- Cross wall that ties together the two ears of an excavator attachment bracket.
- Stands on the base plate between the ears, whose inner faces are 144 mm apart, with its middle plane 136 mm from the plate's centre.
- The carrier's upper pin runs across at 104 mm from the centre and 259 mm above the plate. Keep a 75 mm radius round it free for the carrier's link.
- Two oil hoses, with fittings up to 30 mm across, pass through side by side.
- Load: 3.2 kN sideways, which tries to rack the ears over.
- Rain and mud collect between the ears and must get out.
- 300 a year.

Racking is resisted best by a tall wall, so I make it 180 mm high. Its top edge then stays about 84 mm from the upper pin's axis, outside the link's space.

The hoses get a window 80 mm wide and 90 mm high, with 25 mm corner radii so that it has no sharp notches. It leaves a 32 mm post at each side. Each post carries 1.6 kN over half the window's height, or 72 N m. In 9.53 mm plate with the window's rims rounded that is about 45 MPa, which S355 takes easily.

An arch of 15 mm radius in the foot drains the well between the ears. It leaves 30 mm of plate below the window.

The piece is flat, so laser cutting gives the outline, window and arch in one operation. It is then welded to both ears and the base plate and painted with them.

The laser leaves the window's rims square, and the hoses would chafe on them as the bracket swings on the carrier. Both rims are therefore ground to a 2 mm radius all round before the wall is welded in.

The model, in build123d:

```python
"""Rear web, drawn flat about its own middle: x across between the ears, y up, foot on the base plate at y = -90."""

from build123d import *

WEB_T = 9.53
STICK_W = 140
STICK_PLAY, EAR_BOSS_PROUD = 2, 1  # between the bosses, which are faced after welding
MOUNT_Y = (STICK_W + STICK_PLAY) / 2
EAR_GAP = 2 * (MOUNT_Y + EAR_BOSS_PROUD)
REAR_WEB_H = 180
HOSE_WINDOW = (80, 90)
HOSE_RIM_R = 2  # ground on both rims of the window, so that they don't chafe the hoses
WEB_DRAIN_R = 15  # an arch in the foot lets rain and mud out from between the ears; the welds stop short of it


def web_outline(height):
    with BuildSketch() as outline:
        Rectangle(EAR_GAP, height)
        with Locations((0, -height / 2)):
            Circle(WEB_DRAIN_R, mode=Mode.SUBTRACT)
    return outline.sketch


with BuildPart() as web:
    with BuildSketch():
        add(web_outline(REAR_WEB_H))
        RectangleRounded(*HOSE_WINDOW, 25, mode=Mode.SUBTRACT)
    extrude(amount=WEB_T / 2, both=True)
    fillet([edge for face in web.faces().filter_by(Axis.Z) for edge in face.inner_wires()[0].edges()], HOSE_RIM_R)

result = web.part
```
